- The anticlockwise propeller (seen from above) of a toy that drives and flies on four rotors.
- Datum: shoulder of the driving sleeve, on the rotor's axis.
- Sleeve: 4.2 mm round with flats 3.65 mm apart, tapering 0.6° a side, its end 12.15 mm above the shoulder. That end has a pilot for one 1.7 mm screw with a 3.2 mm head. The hub must seat there.
- The next rotors stand 118 and 127 mm away, at the same height.
- The body's roof rises to 3.5 mm above the shoulder; nothing may stand more than 23 mm above it.
- Hover: 0.31 N at 5,900 rpm for about 3 mN·m. Full throttle: 0.5 N at 7,500 rpm.
- It hits walls and floors, and owners replace it with a screwdriver.
- Two of the four rotors turn clockwise. Their propeller is this one's mirror image, in the same colour and on the same sleeve.
- 400,000 a year, besides spares.

A propeller that hits walls should bend and recover, so it is polypropylene, injection moulded in one piece.

Large blades lift with least power. A diameter of 114 mm leaves about 4 mm to the nearest neighbour's disc. The chord is widest, 16 mm, at 16 mm from the axis and narrows to 8 mm at the tip. The blade's slope falls from 0.32 at the root to 0.2 at the tip, where the air meets it faster.

Blades are 1 mm thick at the root and 0.82 mm at the tip, nearly even so that they fill. Only the edges thin to 0.35 mm. At full throttle each blade lifts 0.25 N, about 37 mm out from the hub: 9 N·mm on a root some 12 mm wide and 1 mm thick gives roughly 5 MPa.

The hub is 6.5 mm across and 16.8 mm long, so it holds the sleeve along 12 mm and does not wobble. Its bore has 0.05 mm of play a side. A 0.9 mm floor rests on the sleeve's end, and the screw's head sinks into a well above it.

The sleeve takes the clockwise propeller just as well, and an owner could screw that on in this one's place; it would push down and tip the car over at take-off. Their blades slope opposite ways, which is easily missed, so each blade has a raised letter A on top, 10 mm from the axis, 3 mm high and 0.2 mm proud. The owner matches it to the propeller that comes off, or to the one diagonally opposite. An A mirrored is still an A, so the clockwise propeller can't take its letter from the mirror: its designer is asked for a B of the same size in the same place.

The model, in CadQuery:

```python
"""Propeller A. Turns anticlockwise, seen from above.

The origin is on the rotor's axis at the top of the hub, 16.95 mm above the brief's datum.
Only SLEEVE_TOP and PROP_Z count from another level, 26.85 mm below that datum.
"""

import math
import cadquery as cq

WALL = 0.9
CLEAR_D = 1.9
WELL_D = 3.6
SLEEVE_D = 4.2
SLEEVE_FLATS = 3.65
SLEEVE_TOP = 39
PROP_Z, PROP_R, PROP_HUB_D, PROP_HUB_L = 43.8, 56.8, 6.5, 16.8
BLADE = [(3.5, 4.7), (PROP_R, 3.7), (PROP_R, -4.6), (16, -11.6)]  # leading edge at root and tip, trailing edge at tip and elbow
BLADE_Z, BLADE_DROOP, BLADE_CAMBER = -1.6, 2, 0.018
BLADE_SLOPE, BLADE_T = (0.32, 0.2), (1, 0.82)  # at the root and at the tip
BLADE_CHORD = (-1.04, -0.95, -0.85, -0.7, -0.4, 0, 0.4, 0.7, 0.85, 0.95, 1.04)  # the section's points, from the trailing edge at -1 to the leading one at 1
BLADE_EDGE, BLADE_ROOT = 0.35, 9  # both edges thin to this, except so near the hub; the feather is kept short so that it fills
LETTER_X, LETTER_H = 10, 0.2  # middle of each blade's letter, and how far it stands up from the blade


def lean(height, draft):
    return abs(height) * math.tan(math.radians(draft))


def post(at, d, z0, z1, draft):
    """A round post or hole, d across at z0, that grows by its draft toward z1."""
    base, up = cq.Vector(at[0], at[1], z0), cq.Vector(0, 0, z1 - z0)
    if not draft:
        return cq.Solid.makeCylinder(d / 2, abs(z1 - z0), base, up)
    return cq.Solid.makeCone(d / 2, d / 2 + lean(z1 - z0, draft), abs(z1 - z0), base, up)


def between(a, b, share):
    return tuple(u + (v - u) * share for u, v in zip(a, b))


def sleeve(play, z0, z1):
    """The round with two flats by which the collar drives the propeller."""
    radius, y = SLEEVE_D / 2 + play, SLEEVE_FLATS / 2 + play
    x = math.sqrt(radius**2 - y**2)
    return (
        cq.Workplane("XY", origin=(0, 0, z0))
        .moveTo(-x, -y)
        .lineTo(x, -y)
        .threePointArc((radius, 0), (x, y))
        .lineTo(-x, y)
        .threePointArc((-radius, 0), (-x, -y))
        .close()
        .extrude(z1 - z0, taper=0.6)
    )


def blade_edges(x):
    """Where the blades' two edges lie at x."""
    root, tip, *trailing = BLADE
    line = [(-tip[0], -tip[1]), (-root[0], -root[1]), *trailing[::-1]]

    def low(at):
        a, b = next((pair for pair in zip(line, line[1:]) if at < pair[1][0]), line[-2:])
        return between(a, b, (at - a[0]) / (b[0] - a[0]))[1]

    return low(x), -low(-x)


def along_blade(sizes, x):
    root, tip = sizes
    return root + (tip - root) * abs(x) / PROP_R


def blade_height(x, y):
    """Of the blades' middle surface."""
    return BLADE_Z - BLADE_DROOP * (x / PROP_R) ** 2 + math.tanh(x / 3.5) * along_blade(BLADE_SLOPE, x) * y - BLADE_CAMBER * y * y


def blade_section(x):
    """Nearly even in thickness, so that it fills, and feathered at both edges."""
    (low, high), thick = blade_edges(x), along_blade(BLADE_T, x)
    thinning = (thick - BLADE_EDGE) * math.tanh(x / BLADE_ROOT) ** 2
    stations = [((low + high + u * (high - low)) / 2, (thick - thinning * u**8) / 2) for u in BLADE_CHORD]
    back, under = ([cq.Vector(x, y, blade_height(x, y) + face * half) for y, half in stations] for face in (1, -1))
    return cq.Wire.assembleEdges(
        [
            cq.Edge.makeSpline(back),
            cq.Edge.makeLine(back[-1], under[-1]),
            cq.Edge.makeSpline(under[::-1]),
            cq.Edge.makeLine(under[0], back[0]),
        ]
    )


BLADE_STATIONS = range(-60, 61, 3)


def letters(blades):
    """An A on top of each blade, with its head outward, that follows the blade's slope. The clockwise propeller needs a B here."""
    letter = (
        cq.Workplane("XY", origin=(LETTER_X, 0, -4))
        .polyline([(-1.5, -1.5), (1.5, -0.3), (1.5, 0.3), (-1.5, 1.5), (-1.5, 1), (-0.7, 0.68), (-0.7, -0.68), (-1.5, -1)])
        .close()
        .polyline([(-0.2, -0.48), (1, 0), (-0.2, 0.48)])
        .close()
        .extrude(4)
    )
    both = letter.union(letter.rotate((0, 0, 0), (0, 0, 1), 180))
    return both.intersect(blades.moved(cq.Location((0, 0, LETTER_H))))


r, floor = PROP_HUB_D / 2, SLEEVE_TOP - PROP_Z
blades = cq.Solid.makeLoft([blade_section(x) for x in BLADE_STATIONS])

plan = (
    cq.Workplane("XY", origin=(0, 0, -PROP_HUB_L))
    .polyline(BLADE + [(-x, -y) for x, y in BLADE])
    .close()
    .extrude(PROP_HUB_L + 2)
)
plan = plan.edges("|Z").filter(lambda e: abs(e.Center().x) > 10).fillet(1.5)
plan = plan.edges("|Z").filter(lambda e: abs(e.Center().x) < 10).fillet(4)

hub = (
    cq.Workplane("XZ")
    .polyline([(0, -PROP_HUB_L), (r - 0.2, -PROP_HUB_L), (r, BLADE_Z), (r - 0.05, 0), (0, 0)])
    .close()
    .revolve(360, (0, 0, 0), (0, 1, 0))
    .faces(">Z")
    .edges()
    .fillet(0.8)
)

result = (
    plan.intersect(blades)
    .union(letters(blades))
    .union(hub)
    .cut(sleeve(0.05, -PROP_HUB_L, floor))
    .cut(post((0, 0), SLEEVE_D - 0.7, 0.6 - PROP_HUB_L, -PROP_HUB_L, 45))
    .cut(post((0, 0), CLEAR_D, floor, 0, 0))
    .cut(post((0, 0), WELL_D, floor + WALL, 0, 2))
    .cut(post((0, 0), WELL_D, -0.5, 0, 35))
)
```
